On the side of a robot's wrist, an opening gives access to eight M3 screws and a wire plug, and this part closes it. The opening is pear-shaped: a 27 mm radius round the wrist axis, a 14 mm radius centred 46 mm away toward the arm, and straight tangents between them. Its floor round the axis lies 76.5 mm from the wrist centre and has two M2.5 threads, 4.8 mm deep, 22 mm either side of the axis. The M3 screws sit on a 44.5 mm circle, and their domed heads, 5.7 mm wide, rise 1.35 mm above that floor. Wires come up through the middle and turn toward the arm under the cover. The outside should continue the casting's curved surface. It sees only knocks and hands, indoors; we use 100 a year.

Nothing loads this cover, but its outside is a free curve that has to match the casting. At 100 a year a mould would not pay, so it is printed in PA12 powder, then filled and painted.

The outline is the opening's own, drawn in by 0.3 mm all round, which takes up the casting's and the paint's variation. The wall is 1.6 mm, and the inside is left hollow so that the wires can turn toward the arm.

Two bosses, 8 mm across, stand on the floor beside the axis. The screw heads sit in 5.4 mm counterbores with 2 mm of plastic under them, so an M2.5 × 6 screw has 4 mm in the thread and does not reach the bottom of it. Small reliefs at the foot of the wall clear the M3 heads, whose outer edges come right up to it.

The part in build123d (millimetres):

```python
"""Carrier cover. Closes the way to the wrist's screws and wires.

The wrist centre lies at (0, 0, 190); the wrist axis runs out through the cover along +y, and the arm lies toward -z.
"""

import math
from functools import cache
from typing import NamedTuple
from build123d import *

class Bolts(NamedTuple):
    """A circle of screws or pins: its radius, their diameter, their angles and their length."""

    radius: float
    d: float
    angles: tuple
    length: float = 0


def around(count, first=0):
    return tuple((first + 360 * k / count) % 360 for k in range(count))


CARRIER = 190
CLEAR = {2: 2.4, 2.5: 2.9, 3: 3.4, 4: 4.5, 5: 5.5, 6: 6.6}  # ISO 273 medium
CARRIER_ROWS = (  # the casting's guide rows; its head is swelled a little round the wrist's bearing
    (-59, 6, 59, 6, 59), (-59, 20, 59, 16, 59), (-58, 45, 64, 36, 57), (-46, 74, 73, 65, 53), (1, 96, 80, 100, 48),
    (43, 113, 84, 144, 44), (56, 132, 87, 205, 47), (57, 143, 74, 238, 46), (54, 147, 54, 233, 43), (50, 147, 50, 233, 43),
)
LOFT_STEPS, LOFT_POINTS = 28, 24
RING_PLAY = 0.3
HUB_TOP = 76.5
COVER_R, COVER_TAIL_R, COVER_SPAN, COVER_WALL = 27, 14, 46, 1.6
COVER_BOLTS, COVER_SEAT = Bolts(22, 2.5, (0, 180), 6), 78.5
WRIST_BOLTS = Bolts(22.25, 3, around(8, 22.5), 12)
DOWN = (Align.CENTER, Align.CENTER, Align.MAX)


def axial(bolts, z, way=1):
    """Places on a face that looks along +z (way 1) or -z."""
    return [Rot(0, 0, a) * Pos(bolts.radius, 0, z) * Rot(0 if way > 0 else 180, 0, 0) for a in bolts.angles]


def drill(places, d, depth, above=0):
    with Locations(*[place * Pos(0, 0, above) for place in places]):
        Cylinder(d / 2, depth + above, align=DOWN, mode=Mode.SUBTRACT)


HEAD_END = Pos(0, 0, CARRIER) * Rot(-90, 0, 0)  # z is the carrier's y


def blend(rows, u):
    """The row at u, 0 to 1, on the smooth curve that the guide rows steer."""
    spans = len(rows) - 3
    knots = [0, 0, 0, *(k / spans for k in range(spans + 1)), 1, 1, 1]
    first = min(max(int(u * spans), 0), spans - 1)
    near = list(rows[first : first + 4])
    for level in (1, 2, 3):
        for k in range(3, level - 1, -1):
            share = (u - knots[first + k]) / (knots[first + k + 4 - level] - knots[first + k])
            near[k] = [a + (b - a) * share for a, b in zip(near[k - 1], near[k])]
    return near[3]


@cache
def limb(rows, wall=0):
    """A shell's outer body, or the room that lies a wall inside it: one loft through fanned ovals."""

    def point(u, a):
        y0, z0, y1, z1, half = blend(rows, u)
        share = (1 - math.cos(a)) / 2
        return Vector(half * math.sin(a), y0 + (y1 - y0) * share, z0 + (z1 - z0) * share)

    def inside(u, a, step=1e-5):
        along = {0: Vector(0, 0, 1), 1: Vector(0, -1, 0)}.get(u, point(u + step, a) - point(u - step, a))
        across = point(u, a + step) - point(u, a - step)
        return point(u, a) - across.normalized().cross(along.normalized()).normalized() * wall

    def quarter(u, first, step=1e-3):
        angles = [math.radians(first + 360 * k / LOFT_POINTS) for k in range(LOFT_POINTS // 4 + 1)]
        ways = [(inside(u, a + step) - inside(u, a - step)) / (2 * step) for a in (angles[0], angles[-1])]
        return Edge.make_spline([inside(u, a) for a in angles], ways, parameters=angles, scale=False)

    return Solid.make_loft([Wire([quarter(i / LOFT_STEPS, first) for first in around(4)]) for i in range(LOFT_STEPS + 1)])


def cover_outline(grow=0, y=HUB_TOP):
    """The pear-shaped outline of the carrier's cover."""
    lean = math.degrees(math.asin((COVER_R - COVER_TAIL_R) / COVER_SPAN))
    a = Vector(COVER_R + grow, 0).rotate(Axis.Z, lean)
    b = Vector(COVER_TAIL_R + grow, 0).rotate(Axis.Z, lean) + Vector(0, COVER_SPAN)
    with BuildSketch(Plane(HEAD_END).offset(y)) as sketch:
        with BuildLine():
            Line(a, b)
            ThreePointArc(b, (0, COVER_SPAN + COVER_TAIL_R + grow), (-b.X, b.Y))
            Line((-b.X, b.Y), (-a.X, a.Y))
            ThreePointArc((-a.X, a.Y), (0, -COVER_R - grow), a)
        make_face()
    return sketch.sketch


def point(frame, *local):
    return [round(v, 4) for v in (frame * Pos(*local)).position]


seats = [HEAD_END * place for place in axial(COVER_BOLTS, COVER_SEAT)]
with BuildPart() as room:
    add(limb(CARRIER_ROWS, COVER_WALL))
    extrude(cover_outline(-RING_PLAY - COVER_WALL, HUB_TOP - 1), 20, mode=Mode.INTERSECT)
    drill(seats, 8, 10, above=10)
with BuildPart() as cover:
    add(limb(CARRIER_ROWS))
    extrude(cover_outline(-RING_PLAY), 20, mode=Mode.INTERSECT)
    add(room.part, mode=Mode.SUBTRACT)
    drill(seats, CLEAR[COVER_BOLTS.d], 10)
    drill(seats, 5.4, 0, above=10)
    drill([HEAD_END * place for place in axial(WRIST_BOLTS, HUB_TOP)], 6.4, 0, above=1)

result = cover.part
```
